Inside the hollow base of a robot, thirteen cables in one bundle twist as the robot turns. One end of their free length must be held still. The clip for that is bought; its support is wanted.

Datum: the inner face of the base's connector plate, heights above the base's foot, y sideways from its middle.

- The clip hangs from a flat face that looks down, 68 mm high. Its M5 x 8 screw is 144 mm in from the plate at y = 32. It must be possible to turn the clip to any angle; its two bands are 1.6 mm thick together.
- The plate has two M4 threads, 82.6 mm high, at y = 18 and 52.
- The plate closes a window from y = -70 to 70 and from 25 to 95 mm high. Support and clip go in through it, already on the plate.
- The bundle pulls with up to 50 N.
- Closed, greasy room; 150 a year.

An angle does this with one bend: a short foot on the plate and a long leg that carries the clip under its far end.

50 N at 144 mm is 7.2 N m. A leg 56 mm wide and 4 mm thick has 149 mm³, so it sees 48 MPa and sinks 0.8 mm. The same 4 mm gives the M5 screw five turns of thread, so the clip needs no nut.

The foot stands upward, 25 mm high, and ends at 93 mm, just inside the window. Its screws lie 14.6 mm above the leg's underside, but the bend's outer radius keeps the foot off the plate for the first 8 mm. On the 6.6 mm that are left they take about 540 N each, a tenth of what an M4 screw of class 8.8 bears.

It is laser-cut from S235 and bent with a 4 mm inner radius. The holes are drilled and tapped after the bend, so its tolerance in length does not move the clip. A degree in its angle lifts or lowers the clip by 2.5 mm, which the bundle's free length takes up. Zinc protects it. The leg ends 8 mm beyond the clip's screw.

CAD program (build123d, mm):

```python
"""Base stay. x points up from 68 mm high, where the clip seats; y points in from the plate; z is the brief's y, less 4."""

import math
from collections import namedtuple
from build123d import *

def polar(radius, angle, about=(0, 0)):
    return about[0] + radius * math.cos(math.radians(angle)), about[1] + radius * math.sin(math.radians(angle))


def ring(circle, count, start=0):
    return [polar(circle / 2, start + 360 * k / count) for k in range(count)]


def both_sides(points):
    """The points, then their mirror images about x = 0, in order round an outline."""
    return points + [(-x, y) for x, y in points[::-1] if x]


CLEAR = {3: 3.4, 4: 4.5, 5: 5.5, 6: 6.6, 8: 9, 10: 11, 12: 13.5, 16: 17.5}  # ISO 273 medium
J1_TUBE_SCREWS = ring(68, 3)
Clip = namedtuple("Clip", "bore width t reach m liner")  # reach: from screw to bore
HARNESS_CLIP = Clip(25, 12, 0.8, 23, 5, 1.5)
HARNESS_LIFT = HARNESS_CLIP.bore / 2 + HARNESS_CLIP.liner + HARNESS_CLIP.t
STAY_W, STAY_T, STAY_BEND, STAY_FOOT, STAY_EDGE = 56, 4, 4, 25, 8
BASE_STAY_CLIP = (144, STAY_W / 2)
WAIST_STAY_SCREWS = both_sides(J1_TUBE_SCREWS[2:])  # two screws, 34 apart; the next line lays them out on the foot
STAY_SCREWS = [(-y - HARNESS_LIFT, STAY_EDGE + HARNESS_CLIP.reach - x) for x, y in WAIST_STAY_SCREWS]
DOWN = (Align.CENTER, Align.CENTER, Align.MAX)
WAYS = {"+X": (1, 0, 0), "-X": (-1, 0, 0), "+Y": (0, 1, 0), "-Y": (0, -1, 0), "+Z": (0, 0, 1), "-Z": (0, 0, -1)}
MIDDLE = [(0, 0)]


def facing(way, x=0, y=0, z=0):
    """A face at that point that looks that way. Its own x is the piece's X, or Y where it looks along X."""
    return Location(Plane((x, y, z), x_dir=(0, 1, 0) if way[1] == "X" else (1, 0, 0), z_dir=WAYS[way]))


def sink(face, d, depth, points=MIDDLE):
    with Locations(*[face * Pos(*p) for p in points]):
        Cylinder(d / 2, depth, align=DOWN, mode=Mode.SUBTRACT)


def folded(line, thickness, radius):
    """Section of a bent strip whose middle follows the line; radius is the inner one."""
    ways = [(Vector(*b) - Vector(*a)).normalized() for a, b in zip(line, line[1:])]
    sides, rounds = ([], []), []
    for p, u, v in zip(line, ways[:1] + ways, ways + ways[-1:]):
        out = Vector(0, 0, 1).cross(u + v) * (thickness / 2 / (1 + u.dot(v)))
        for side, sign in zip(sides, (1, -1)):
            side.append(Vector(*p) + out * sign)
            if u != v:
                rounds.append((side[-1], radius if u.cross(v).Z * sign > 0 else radius + thickness))
    face = Face(Wire.make_polygon(sides[1] + sides[0][::-1]))
    for spot, r in rounds:
        face = face.fillet_2d(r, [v for v in face.vertices() if (Vector(v) - spot).length < 1e-6])
    return face


LEFT = facing("-Y")


def stay_line(clip):
    return [(STAY_FOOT, STAY_T / 2), (STAY_T / 2, STAY_T / 2), (STAY_T / 2, clip[0] + STAY_EDGE)]


clip = BASE_STAY_CLIP

with BuildPart() as stay:
    extrude(folded(stay_line(clip), STAY_T, STAY_BEND), STAY_W, dir=(0, 0, 1))
    sink(LEFT, CLEAR[4], STAY_T, STAY_SCREWS)
    sink(facing("-X", 0, *clip), HARNESS_CLIP.m, STAY_T)

result = stay.part
```
